Visitors turn this knob to move the objective up and down. It drives an upright lead screw with 1.5 mm lead, and it is also the screw's only bearing. Heights are from the top of a boss on the aluminium foot.

- **Boss:** 18 mm across at the top, with an 8 mm bore 15 mm long. The foot's deck is 10 mm below the boss's top.
- **Under the bore:** a wave washer, 1 mm high at 20 N, which adds drag; then a 1.6 mm washer and a DIN 6799 clip of size 6, 0.7 mm thick.
- **Lead screw:** its lowest 16 mm are plain, 8 mm in diameter, and must turn with the knob.
- **Lower stop:** two screw heads under the nut, 5.5 mm across and 8 mm from the axis, must land on the knob at 24.5 mm.

Turning takes about 40 N·mm. A post stands 28 mm from the axis. Hands and 70% ethanol touch the knob. 200 a year.

Almost everything on this part is round about one axis, so bearing, grip, stop and screw socket are turned as one piece. Brass C360 cuts cleanly, and plated with nickel it is less likely to seize in the aluminium bore than bare aluminium would be. The plating also keeps hands and ethanol from staining it.

The journal is 7.95 mm in diameter, 0.05 mm under the bore. A groove below it takes the clip, and the wave washer then pulls the hub's shoulder down on the boss.

The rim is 38 mm across, so 40 N·mm needs only 40 / 19 = 2.1 N at the fingers. It clears the post by 9 mm and stands 12 mm above the deck, which leaves room for fingertips.

The hub is 18 mm across and ends at 24.5 mm, where it catches the nut's screw heads. That stop acts close around the screw, so if someone winds too far, the thrust stays between nut, hub and screw; the guide takes the hand's torque, but not the thrust.

The lead screw sits 16 mm deep in an 8 mm bore and is held by a radial M4 set screw, above the rim where a key can reach it.

The model, in CadQuery:

```python
"""Focus knob."""

import cadquery as cq

FOCUS_Z = 138
LEAD_D = 8
SLIDER_Z = (-4, 23)
NUT_FLANGE = (22, 3.5)
PEDESTAL, BEARING_L, JOURNAL = 103, 15, 8
KNOB_D = 38
KNOB_Z = (2, 13)
HUB_D = 18
HUB_DEPTH = 16
HUB_H = FOCUS_Z + SLIDER_Z[0] - NUT_FLANGE[1] - 3 - PEDESTAL  # the lower stop: the heads of the nut's M3 screws land on the hub
KNOB_SCREW = (0, -HUB_D / 2, HUB_H - 4)
KNOB_WASHER, DRAG_H, E_CLIP = (16, 8.4, 1.6), 1, (12, 6, 0.7)
E_CLIP_Z = -BEARING_L - DRAG_H - KNOB_WASHER[2] - E_CLIP[2]

journal, hub, rim, groove, (low, high) = JOURNAL / 2 - 0.025, HUB_D / 2, KNOB_D / 2, E_CLIP[1] / 2, KNOB_Z
end, slit = E_CLIP_Z - 2, E_CLIP_Z + E_CLIP[2] + 0.05
blank = (
    cq.Workplane("XZ")
    .polyline([(0, end), (journal - 0.5, end), (journal, end + 0.5), (journal, E_CLIP_Z), (groove, E_CLIP_Z), (groove, slit), (journal, slit), (journal, 0),
               (hub, 0), (hub, low), (rim - 1, low), (rim, low + 1), (rim, high - 1), (rim - 1, high), (hub, high), (hub, HUB_H), (0, HUB_H)])
    .close()
    .revolve(360, (0, 0, 0), (0, 1, 0))
)
screw_hole = cq.Workplane("XZ", origin=KNOB_SCREW).circle(4 / 2).extrude(-hub)

result = blank.faces(">Z").workplane(origin=(0, 0, HUB_H)).hole(LEAD_D, HUB_DEPTH + 1).cut(screw_hole)
```
